Where a tow fish hangs from its shackle, steel must not knock on steel, because a hydrophone rides close by. An 11 mm pin passes through a 14.5 mm hole in a 6 mm steel rail, whose rims have 0.5 mm chamfers, and the shackle's jaw is 17 mm wide. One of these parts goes in from each side of the rail, 80 a year in all. The pin swings slowly under 400 N, with snatches of 1,200 N, in sea water; the hull's surface lies 16.5 mm below the pin's axis.

Each washer has to fill half the hole and one side of the jaw, so it gets a neck and a flange. Acetal is quiet, and water lubricates it well enough for a slow swing. It is turned from rod, parted off and faced on the back.

The neck is 14.3 mm across and 2.9 mm long, so two of them don't meet inside the 6 mm rail. The bore is 11.2 mm for the pin. The flange is 5 mm thick: with the rail, two take 16 mm of the 17 mm jaw, which leaves 1 mm for swelling and for easy fitting. At 21 mm across, it stays 6 mm clear of the hull.

After the chamfers, each neck bears on 1.9 mm of the hole's length. A snatch gives 1,200 / (2 × 1.9 × 14.3) = 22 MPa, and the steady pull 7 MPa. Acetal stands both, but the washers wear and are cheap to replace.

The model, in CadQuery:

```python
"""Shackle washer. The neck lines the rail's hole and the flange the shackle's jaw, so that steel never knocks on steel."""

import cadquery as cq

LEAD = 0.5  # usual lead-in chamfer
RAIL_T = 6
HOLE_D = 14.5
PIN_D = 11
WASHER_D, WASHER_T, WASHER_NECK_D, WASHER_NECK_L, WASHER_BORE = 21, 5, HOLE_D - 0.2, RAIL_T / 2 - 0.1, PIN_D + 0.2
WASHER_EDGE = 0.3

bore, neck, edge = WASHER_BORE / 2, WASHER_NECK_D / 2, WASHER_EDGE

# The section (x, radius) is revolved about x.
result = (
    cq.Workplane("XY")
    .polyline([
        (-WASHER_T, bore + edge), (-WASHER_T + edge, bore), (WASHER_NECK_L - edge, bore), (WASHER_NECK_L, bore + edge),
        (WASHER_NECK_L, neck - LEAD), (WASHER_NECK_L - LEAD, neck), (0, neck), (0, WASHER_D / 2),
        (-WASHER_T + LEAD, WASHER_D / 2), (-WASHER_T, WASHER_D / 2 - LEAD),
    ])
    .close()
    .revolve(360, (0, 0, 0), (1, 0, 0))
)
```
